This lid closes the dry box of a pool robot. It carries two pump motors below and the pumps above, and hangs the box from the dome. Heights are from its underside; x and y are from its middle.

- Box flange: 161 x 127, corners 23. Box mouth: 134 x 100, corners 11.5. Seal: a 3 mm cord in a 2.3 deep groove, on a path of 142 x 108. Ten screws of 2.9 at (±76.5, ±24), (±53, ±59.5) and (0, ±59.5).
- Motors at x = ±40 on a 2.5 mm metal plate held flat to the lid at (±40, ±28). Pilots, 13 across, reach to 2; screw heads, 12.5 either side of each shaft, to 2.4.
- 5 mm shafts pass up, each through two 5 x 12 x 4 lip seals.
- Pump deck: underside at 17, screws at (±40, ±42), each in a socket 6.6 across and 0.8 deep that takes the end of a boss.
- Dome bosses: at (±45, ±71), height 35, screwed from below.
- Water at 0.25 bar above, dry below; heat of the motors must pass through.
- 100,000 a year.

Every hole is a possible leak, so I sort them first. The ten lid screws and the four posts to the dome stand outside the cord and may be wet. The screws of deck and motor plate end in blind holes. Only the two shafts really pass through.

PC-ABS is stiff and moulds accurately, and one moulding keeps motor, seals and pump in line. Under each shaft a socket centres the motor's pilot. Above it a tower takes both seals in a bore 0.1 mm under their size.

At 0.25 bar the water presses on the area inside the cord with about 142 × 108 × 0.025 = 380 N. That helps the seal but bends the lid. The plate stays 3 mm thick, to pass heat, and ribs 5 mm high on the wet side stiffen it.

The posts to the dome reach height 35 and are hollow, with walls of about 2 mm. Their screws go up inside them, through an end wall of 2.5.

CAD program (build123d, mm):

```python
"""Box lid. Its flat underside, from which the brief counts heights, is at z = 104."""

import functools
from build123d import *

WALL = 2.5
DRAFT = 1.0
FINE_DRAFT = 0.5  # screw bosses and their pilot holes
BOSS_D, PILOT_D, CLEAR_D = 6.5, 2.35, 3.2  # for 2.9 thread-forming screws
HANGERS, HANGER_TOP = [(x, y) for x in (-45, 45) for y in (-71, 71)], 139
BOX_TOP = 104
LID_TOP = 107
BOX_HIGH = (139, 105, 14)
BOX_FLANGE = (161, 127, 23)
LID_SCREWS = [(x, y) for x in (-76.5, 76.5) for y in (-24, 24)] + [(x, y) for x in (-53, 0, 53) for y in (-59.5, 59.5)]
LID_RIB_TOP = 112
PLATE_SCREWS = [(x, y) for x in (-40, 40) for y in (-28, 28)]
PUMP_X = 40
MOTOR_PILOT_D = 13
MOTOR_HOLES = 25
SEAL, SEAL_SEAT = (12, 4), 108.5  # lip seal 5 x 12 x 4
PILOT_TOP, HEAD_POCKET, PLATE_PILOT = BOX_TOP + 2.4, (6.2, 2.8), 8  # room in the lid for the motors' pilots and screw heads; depth of the plate screws' holes
DECK_Z = 121
EAR_Y = 42
HOOD_EARS = [(PUMP_X, s * EAR_Y) for s in (1, -1)]


def level(z):
    return Plane.XY.offset(z)


def paired(spots):
    """The spots, and the same after half a turn about z."""
    return [*spots, *((-x, -y) for x, y in spots)]


def discs(plane, spots, d):
    with BuildSketch(plane) as sketch:
        with Locations(*spots):
            Circle(d / 2)
    return sketch.sketch


def panes(plane, spots, width, height, radius=0, grow=0):
    """Rectangles, with round corners if a radius is given, grown all round by grow."""
    with BuildSketch(plane) as sketch:
        with Locations(*spots):
            if radius:
                RectangleRounded(width + 2 * grow, height + 2 * grow, radius + grow)
            else:
                Rectangle(width + 2 * grow, height + 2 * grow)
    return sketch.sketch


def pane(plane, width, height, radius=0, grow=0):
    return panes(plane, [(0, 0)], width, height, radius, grow)


def turned(points):
    """A solid of revolution about z through (radius, z) points."""
    with BuildPart() as body:
        with BuildSketch(Plane.XZ):
            Polygon(*points, align=None)
        revolve(axis=Axis.Z)
    return body.part


PUMPS = paired([(PUMP_X, 0)])
MOTOR_SCREWS = paired([(PUMP_X + s * MOTOR_HOLES / 2, 0) for s in (-1, 1)])


@functools.cache
def make_box_lid():
    """It carries the motors below, the pumps above, and hangs the box from the dome on four hollow posts."""
    rib = LID_RIB_TOP - LID_TOP
    with BuildPart() as lid:
        with BuildSketch(level(BOX_TOP)):
            add(pane(Plane.XY, *BOX_FLANGE))
            add(panes(Plane.XY, [(x, y * 0.95) for x, y in HANGERS], 16, 23, 7))
        extrude(amount=LID_TOP - BOX_TOP)
        extrude(pane(level(BOX_TOP), *BOX_HIGH, grow=-WALL - 0.3), amount=-2.5, taper=5)
        extrude(pane(level(BOX_TOP), *BOX_HIGH, grow=-WALL - 1.9), amount=-2.5, mode=Mode.SUBTRACT)
        for spots, width, height in ((paired([(18, 0), (61, 0)]), 1.8, 116), (paired([(0, 42)]), 146, 1.8), ([(0, 0)], 1.8, 84)):
            extrude(panes(level(LID_TOP), spots, width, height), amount=rib, taper=DRAFT)
        extrude(discs(level(LID_TOP), HANGERS, 11.4), amount=HANGER_TOP - LID_TOP, taper=0.7)
        extrude(discs(level(LID_TOP), HANGERS, 13), amount=rib, taper=DRAFT)
        extrude(discs(level(BOX_TOP), HANGERS, 7.4), amount=HANGER_TOP - WALL - BOX_TOP, taper=0.7, mode=Mode.SUBTRACT)
        extrude(discs(level(HANGER_TOP), HANGERS, CLEAR_D), amount=-WALL, mode=Mode.SUBTRACT)
        extrude(discs(level(LID_TOP), paired(HOOD_EARS), BOSS_D), amount=DECK_Z + 0.8 - LID_TOP, taper=FINE_DRAFT)
        extrude(discs(level(DECK_Z + 0.8), paired(HOOD_EARS), PILOT_D), amount=-13, taper=FINE_DRAFT, mode=Mode.SUBTRACT)
        # blind bosses for the motor plate's screws, and blisters over the heads of the motors' screws
        extrude(discs(level(LID_TOP), PLATE_SCREWS, BOSS_D), amount=BOX_TOP + PLATE_PILOT + WALL - LID_TOP, taper=FINE_DRAFT)
        extrude(discs(level(BOX_TOP), PLATE_SCREWS, PILOT_D), amount=PLATE_PILOT, taper=FINE_DRAFT, mode=Mode.SUBTRACT)
        extrude(discs(level(LID_TOP), MOTOR_SCREWS, HEAD_POCKET[0] + 4.4), amount=BOX_TOP + HEAD_POCKET[1] + WALL - LID_TOP, taper=3)
        extrude(discs(level(BOX_TOP), MOTOR_SCREWS, HEAD_POCKET[0]), amount=HEAD_POCKET[1], taper=DRAFT, mode=Mode.SUBTRACT)
        # at each pump: a socket for the motor's pilot below, and a tower for two lip seals above
        pilot, seal, top = MOTOR_PILOT_D / 2 + 0.05, SEAL[0] / 2 - 0.05, SEAL_SEAT + 2 * SEAL[1] + 0.8
        with Locations(*PUMPS):
            add(turned([(0, LID_TOP), (seal + 2.5, LID_TOP), (seal + 2.3, top), (0, top)]))
            add(turned([(0, BOX_TOP), (pilot + 0.4, BOX_TOP), (pilot, BOX_TOP + 0.4), (pilot - 0.02, PILOT_TOP), (3.2, PILOT_TOP), (3.2, SEAL_SEAT),
                        (seal, SEAL_SEAT), (seal, top - 0.7), (seal + 0.4, top), (0, top)]), mode=Mode.SUBTRACT)
        extrude(discs(level(BOX_TOP), LID_SCREWS, CLEAR_D), amount=LID_TOP - BOX_TOP, mode=Mode.SUBTRACT)
    return lid.part


result = make_box_lid()
```
